The operator of a crimping applicator sets the conductor crimp height by hand with this dial, and the whole crimping force passes through it.

Datum: the dial's axis and the floor of its bore in the ram.
- Bore: 12 mm, 18.4 mm deep.
- A support 3.5 mm thick presses upward on the dial, from 18.4 to 21.9 mm ahead of the floor. With its top 6.55 mm below the axis, the unloaded crimp is 1.85 mm high; lower means a smaller crimp.
- Heights from 1.95 to 1.6 mm are needed, in steps of 0.06 mm or less.
- Load 8 kN per crimp, 15 kN in a jam. It must not turn the dial. In a crimp the tools give by 0.15 mm, which leaves the crimp that much higher.
- An index pin, 1.5 mm thick, stands 1.2 mm out of the floor, 4.3 mm to the left of the axis.
- A 4 mm shoulder screw on the axis ends 40 mm ahead of the floor in a 7 mm head. A spring under it, 5.8 mm across and 10 mm long, holds the dial in.
- The press's button passes 9.5 mm above the axis.
- 600 a year.

Flats answer the load: force on a flat passes through the axis and has no lever to turn the dial. The cam carries ten, from 6.55 to 7.0 mm out in 0.05 mm steps, for unloaded crimps from 1.85 to 1.4 mm. With the tools' give of 0.15 mm the finished crimps are 2.0 to 1.55 mm high, which covers the needed 1.95 to 1.6 mm. Flats from 6.4 to 6.85 mm out would cover it only without load: their finished crimps would stop at 1.7 mm and miss the needed 1.6 mm by 0.1 mm.

The last flat is the narrowest, 3.6 mm, because its neighbour is the lowest. There a jam gives 15,000/(3.6 × 3.42) = 1,220 MPa on average, so the material is S7, turned, hardened, and ground on journal and flats. The journal has 0.03 mm of play.

Ten index holes in the journal's end face, 1.6 mm wide and 1.7 mm deep, keep the pin out of the force's way. They are turned half a step from the flats, since the pin sits a quarter turn from the bottom. Pulling the dial 2 mm clears the pin by 0.8 mm.

The stepped bore houses spring and screw head. The knurled grip is 17 mm across, which leaves 1 mm under the press's button. Notches in the front face mark the ten settings, but they are all alike: by them alone the operator couldn't tell which one is set, and the largest crimp lies one step past the smallest. So a number 2 mm high is engraved between each notch and the bore, from 0 for the largest crimp to 9 for the smallest. Each stands opposite its flat: the number at the top is the one set.

CAD program (CadQuery, mm):

```python
"""Conductor dial. z runs forward from the cam's rear face, 18.5 mm ahead of the bore's floor; -y is down.

DIAL_FRONT, rear, floor and the second number of index count rearward from the ram's front face.
"""

from math import tan, radians
import cadquery as cq

GROUND_FIT = 0.03
DIAL_FRONT, DIAL_SPRING, PULL, TICK = -22, 10, 2, 0.4
INDEX_D = 1.5
INDEX_DEPTH = 1.2
INDEX_HOLE = (INDEX_D + 0.1, INDEX_DEPTH + 0.5)
SHOULDER_BORE, SPRING_BORE, HEAD_BORE = 4.2, 6.1, 7.3
COND_DIAL = dict(rear=5.5, grip=(17, 10), neck=14.6, cam=(14.6, 4.5), marks=10, low=6.55, step=0.05,
                 journal=12, floor=24, screw=40, index=(4.3, 24))
CAM_L, SETTING = 4.5, 0  # the first flat faces down: 0.45 is left to close the conductor crimp, of which the tools' give takes 0.15

# Numbers 2 high, in strokes between six points: 0 to 2 up the left side, 3 to 5 up the right
DIGIT_R, DIGIT_LINE, DIGIT_DEPTH = 5.1, 0.3, 0.2  # radius of the numbers' middle, width and depth of the strokes
DIGIT_POINTS = [(x, y) for x in (-0.45, 0.45) for y in (-0.85, 0, 0.85)]
DIGITS = ["02 25 35 03", "35", "25 45 14 01 03", "25 14 03 35", "12 14 35",
          "25 12 14 34 03", "25 02 03 34 14", "25 35", "02 35 25 14 03", "12 25 14 35 03"]


def flat_radius(dial, k=SETTING):
    return dial["low"] + k * dial["step"]


def spring_seat(dial):
    return dial["floor"] - dial["screw"] + DIAL_SPRING


def index_holes(dial):
    r, y = dial["index"]
    d, depth = INDEX_HOLE
    n = dial["marks"]
    return (
        cq.Workplane("XY", origin=(0, 0, dial["rear"] - y))
        .polarArray(r, -90 + 180 / n, 360, n)
        .circle(d / 2)
        .extrude(depth)
    )


def cylinder(z, d, height):
    return cq.Workplane("XY", origin=(0, 0, z)).circle(d / 2).extrude(height)


dial = COND_DIAL

length, tail, seat = dial["rear"] - DIAL_FRONT, dial["floor"] - dial["rear"], dial["rear"] - spring_seat(dial)
(grip_d, grip_l), (cam_d, cam_l), n = dial["grip"], dial["cam"], dial["marks"]

journal = cylinder(-tail, dial["journal"] - GROUND_FIT, tail).faces("<Z").edges().chamfer(0.3)
grip = cylinder(length - grip_l, grip_d, grip_l).faces(">Z").edges().chamfer(0.5)  # its knurl is drawn plain
body = (
    journal
    .union(cylinder(0, dial["neck"], length))
    .union(cylinder(0, cam_d, cam_l))
    .union(grip)
)

for k in range(n):
    flat = (
        cq.Workplane("XY", origin=(0, -cam_d, 0))
        .box(cam_d, cam_d - flat_radius(dial, k), CAM_L, centered=(True, False, False))
        .rotate((0, 0, 0), (0, 0, 1), (k - SETTING) * 360 / n)
    )
    body = body.cut(flat)

body = (
    body
    .cut(cylinder(-tail, SHOULDER_BORE, tail + length))
    .cut(cylinder(seat, SPRING_BORE, length))
    .cut(cylinder(seat + DIAL_SPRING - PULL, HEAD_BORE, length))
    .cut(index_holes(dial))
)

tick_depth = TICK - 0.02
tick_w = 2 * (TICK - tick_depth * tan(radians(45)))
tick = (
    cq.Workplane("XY", origin=(grip_d / 2 - 1.35, 0, length - tick_depth))  # near the rim, outside the numbers
    .slot2D(0.5 + tick_w, tick_w)
    .workplane(offset=tick_depth)
    .slot2D(0.5 + 2 * TICK, 2 * TICK)
    .loft(ruled=True)
)
for k in range(n):
    body = body.cut(tick.rotate((0, 0, 0), (0, 0, 1), 90 + k * 360 / n))

for k, strokes in enumerate(DIGITS):  # each number stands opposite its flat
    for a, b in strokes.split():
        (x0, y0), (x1, y1) = DIGIT_POINTS[int(a)], DIGIT_POINTS[int(b)]
        stroke = (
            cq.Workplane("XY", origin=((x0 + x1) / 2, DIGIT_R + (y0 + y1) / 2, length))
            .box(x1 - x0 + DIGIT_LINE, y1 - y0 + DIGIT_LINE, 2 * DIGIT_DEPTH)
            .rotate((0, 0, 0), (0, 0, 1), (k - SETTING) * 360 / n)
        )
        body = body.cut(stroke)

result = body
```
